Technicians pull a fan module out with one finger, while the thumb presses a button just above. Design what the finger pulls. Datum: the rear panel's outer face at mid-height.

The panel offers a seat 0.8 deep and 7.2 wide, from 13.6 below to 7.1 above the datum. Two 3 mm thread-forming screws come through it from inside, at -10 and +3.5, and reach 8 past the seat's floor. Air inlets start 4.5 either side of the middle and must stay free. The pressed button's underside comes down to +7.25. The panel's lower edge is at -20.9, and nothing may stand out more than 43.

A 16 mm finger has to pass, and a 100 N pull must do no harm. Blue, V0 plastic, 60,000 a year.

With inlets on both sides the grip has to be narrow and upright: a ring 7 wide, inside the 9 mm between them. Its opening is 18 high and 22 long with 8 mm corners, which passes a 16 mm finger. With 4.5 bars it fills the height from -20 to +7, just under the pressed button, and stands out 36.3.

I mould it in blue PC-ABS V0, parted in its middle plane. Both sides are cored to a 2 mm web with 1.5 rims, so no section of the ring is thick enough to sink. The end bar keeps a section modulus of about 22 mm³; taken as hinged over 22.5 mm, 100 N gives 563 / 22 = 26 MPa.

The foot stays solid round two 2.4 pilot holes, 9 deep with a 1 mm lead-in. The pull's line runs between the screws, and the lower one takes about 74 N over 7 mm of thread. A slide forms the foot and its holes.

CAD program (FreeCAD, mm):

```python
"""Handle. Its origin lies on the seat's floor, 0.8 inside the panel's outer face, at the datum's height; x runs outward and y up."""

import math

import FreeCAD as App
import Part
from FreeCAD import Vector

DRAFT = 0.6
WALL = 1.6
FAN = 40
AXIS = FAN / 2  # the ring's bottom lies so far below the datum
PILOT, PILOT_DEPTH, LEAD_IN = 2.4, 9, 1
DOWEL = 3.2
HANDLE_W = 7
HANDLE_BAR = 4.5
HANDLE_WALL = 1.5
HANDLE_WEB = 2
FINGER_L, FINGER_H, FINGER_ROUND = 22, 18, 8
FINGER_AT = (PILOT_DEPTH + WALL + FINGER_L / 2, HANDLE_BAR + FINGER_H / 2 - AXIS)
FOOT = (-13.5, FINGER_AT[1] + FINGER_H / 2 + HANDLE_BAR)
HANDLE_HOLES = [FOOT[0] + HANDLE_W / 2, FOOT[1] - HANDLE_W / 2]

# centres of the finger hole's rounded corners
LEFT = FINGER_AT[0] - FINGER_L / 2 + FINGER_ROUND
RIGHT = FINGER_AT[0] + FINGER_L / 2 - FINGER_ROUND
LOW = FINGER_AT[1] - FINGER_H / 2 + FINGER_ROUND
HIGH = FINGER_AT[1] + FINGER_H / 2 - FINGER_ROUND


def outline(corners):
    """Closed wire through corners (x, y, radius, start, end), joined by lines; radius 0 is a sharp corner."""
    paths = []
    for x, y, radius, start, end in corners:
        angles = [math.radians(a) for a in (start, (start + end) / 2, end)]
        paths.append([Vector(x + radius * math.cos(a), y + radius * math.sin(a), 0) for a in angles])
    edges = []
    for corner, path, following in zip(corners, paths, paths[1:] + paths[:1]):
        if corner[2] > 0:
            edges.append(Part.Arc(*path).toShape())
        if path[2].distanceToPoint(following[0]) > 1e-6:
            edges.append(Part.makeLine(path[2], following[0]))
    return Part.Wire(edges)


def finger_hole(grow):
    radius = FINGER_ROUND + grow
    return outline([
        (LEFT, LOW, radius, 180, 270),
        (RIGHT, LOW, radius, 270, 360),
        (RIGHT, HIGH, radius, 0, 90),
        (LEFT, HIGH, radius, 90, 180),
    ])


def handle_side(inset):
    """Outline of ring and neck seen from the side, narrowed by inset; x runs outward from the foot."""
    radius = FINGER_ROUND + HANDLE_BAR - inset
    # the fillet between neck and ring keeps its centre at any inset
    reach = FINGER_ROUND + HANDLE_BAR + 2
    fillet_y = FOOT[0] - 2
    angle = math.asin((LOW - fillet_y) / reach)
    fillet_x = LEFT - reach * math.cos(angle)
    angle = math.degrees(angle)
    return outline([
        (inset, FOOT[1] - inset, 0, 0, 0),
        (inset, FOOT[0] + inset, 0, 0, 0),
        (fillet_x, fillet_y, 2 + inset, 90, angle),
        (LEFT, LOW, radius, 180 + angle, 270),
        (RIGHT, LOW, radius, 270, 360),
        (RIGHT, HIGH, radius, 0, 90),
    ])


narrowing = HANDLE_W / 2 * math.tan(math.radians(DRAFT))
top = Vector(0, 0, HANDLE_W / 2)

opening = Part.makeLoft([finger_hole(0), finger_hole(narrowing).translated(top)], True)
handle = Part.makeLoft([handle_side(0), handle_side(narrowing).translated(top)], True).cut(opening)
rim = [
    e for e in handle.Edges
    if e.CenterOfMass.z > HANDLE_W / 2 - 1e-4 and e.CenterOfMass.x > 1
]
handle = handle.makeFillet(0.6, rim)

# cored down to a web, but for the two screw bosses
web = Vector(0, 0, HANDLE_WEB / 2)
boss_l, boss_w = 2 * (PILOT_DEPTH + WALL), HANDLE_W - 1
bosses = [
    Part.makeBox(boss_l, boss_w, HANDLE_W / 2, Vector(-boss_l / 2, hole - boss_w / 2, HANDLE_WEB / 2))
    for hole in HANDLE_HOLES
]
core = Part.Face(handle_side(HANDLE_WALL).translated(web)).extrude(top)
core = core.cut(Part.Face(finger_hole(HANDLE_WALL).translated(web)).extrude(top))
for boss in bosses:
    core = core.cut(boss)
handle = handle.cut(core)
handle = handle.fuse(handle.mirror(Vector(0, 0, 0), Vector(0, 0, 1))).removeSplitter()

for across, deep in ((PILOT, PILOT_DEPTH), (DOWEL, LEAD_IN)):
    for hole in HANDLE_HOLES:
        handle = handle.cut(Part.makeCylinder(across / 2, deep, Vector(0, hole, 0), Vector(1, 0, 0)))

result = handle
Part.show(result)
```
